Design the visible outer shell of a pellet stove's fire door. It carries a glazed frame and hides the hinges.

Datum: centre of the door's front face, x right, y rearward, z up.

- Panels above and below end at z = ±246, and the casing beside at x = ±176. All fronts are flush.
- Glazing frame: 3 mm steel, rear face at y = 25, with a clear view of 172 × 374 mm.
- Stove front: y = 33, with a rope seal between.
- Hinge axis: upright, at x = -153, y = 11. Fixed lugs 5 mm thick reach rearward from it, at z = -220 to -215 and 210 to 215. The door must open at least 90° past them.
- Handle pivot: 8 mm stud through the right edge at y = 13, z = 48. A 6 mm stop pin sits at z = 72. A 4 mm steel block backs both from inside.

The latch pulls the pivot rearward with up to 800 N. The shell gets hot. Yearly need: 3,000.

The shell is a shallow tray folded from one sheet, because its returns give stiffness, hide the frame and carry the pivot. It measures 330 × 484 mm, which leaves 4 mm to the panels above and below and 11 mm at the sides. The returns are 25 mm deep and finish flush with the frame's rear face.

I use 1.5 mm DC01. If the skin alone took the latch pull, the pivot hole would see 800 / (8 × 1.5) = 67 MPa.

The window is 190 × 378 mm, larger than the clear view, so the skin does not mask it. In the left return, two notches 10 mm high run from y = 14 to the free edge. They let the door swing past the lugs, with 2.5 mm above and below, and their ends stop it.

It is laser cut, folded, and painted for heat after welding. The corners stay open for folding. The notch ends are the weak points if the open door is forced, because they meet the lugs on an edge 1.5 mm thick, only 11 mm from the hinge axis.

The part in OpenSCAD (millimetres):

```openscad
// Door skin.

$fn = 96;

HALF = 165;
RETURN = 25;
DOOR_Z = [218, 702];
DOOR_T = 1.5;
WINDOW = [190, 378];
HINGE_ZS = [240, 670];
LUG_T = 5;
NOTCH_Y = 14;
PIN_D = 6;
PIVOT_Y = 13;
PIVOT_Z = 508;
PIVOT_D = 8;
STOP_R = 24;
DOOR_H = DOOR_Z[1] - DOOR_Z[0];
DOOR_MID = (DOOR_Z[0] + DOOR_Z[1]) / 2;
eps = 0.01;

// A w x deep rectangle on y = 0 with its two lower corners rounded to r.
module round_bottom(w, deep, r) {
    hull() {
        for (side = [-1, 1])
            translate([side * (w / 2 - r), r]) circle(r);
        translate([-w / 2, r]) square([w, deep - r]);
    }
}

// A rectangle centred on the origin with its corners rounded to r.
module round_rect(size, r) {
    offset(r = r) offset(delta = -r) square(size, center = true);
}

// Extrudes a profile drawn in (y, z) along +x.
module extrude_x(length) {
    rotate([90, 0, 90]) linear_extrude(length) children();
}

// A sheet w wide on y = 0, running along z, with its two long edges folded back. Corners are bent to t inside.
module channel(w, length, deep, t) {
    linear_extrude(length, center = true)
        difference() {
            round_bottom(w, deep, 2 * t);
            translate([0, t]) round_bottom(w - 2 * t, deep, t);
        }
}

// A sheet w x h on y = 0 with its four edges folded back.
module tray(w, h, deep, t) {
    channel(w, h - 4 * t, deep, t);
    rotate([0, 90, 0]) channel(h, w - 4 * t, deep, t);
}

module window() {
    translate([0, DOOR_T + eps, 0])
        rotate([90, 0, 0])
            linear_extrude(DOOR_T + 2 * eps) round_rect(WINDOW, 1);
}

module pivot_hole() {
    extrude_x(HALF + eps)
        translate([PIVOT_Y, PIVOT_Z - DOOR_MID])
            circle(d = PIVOT_D + 0.2);
}

module pin_hole() {
    extrude_x(HALF + eps)
        translate([PIVOT_Y, PIVOT_Z + STOP_R - DOOR_MID])
            circle(d = PIN_D + 0.1);
}

// notches that pass the body's lugs; their ends stop the open door
module notches() {
    translate([-HALF - eps, 0, 0])
        extrude_x(HALF)
            for (z = HINGE_ZS)
                translate([RETURN, z + LUG_T / 2 - DOOR_MID])
                    round_rect([2 * (RETURN - NOTCH_Y), LUG_T + 5], 1);
}

module skin() {
    difference() {
        tray(2 * HALF, DOOR_H, RETURN, DOOR_T);
        window();
        pivot_hole();
        pin_hole();
        notches();
    }
}

skin();
```
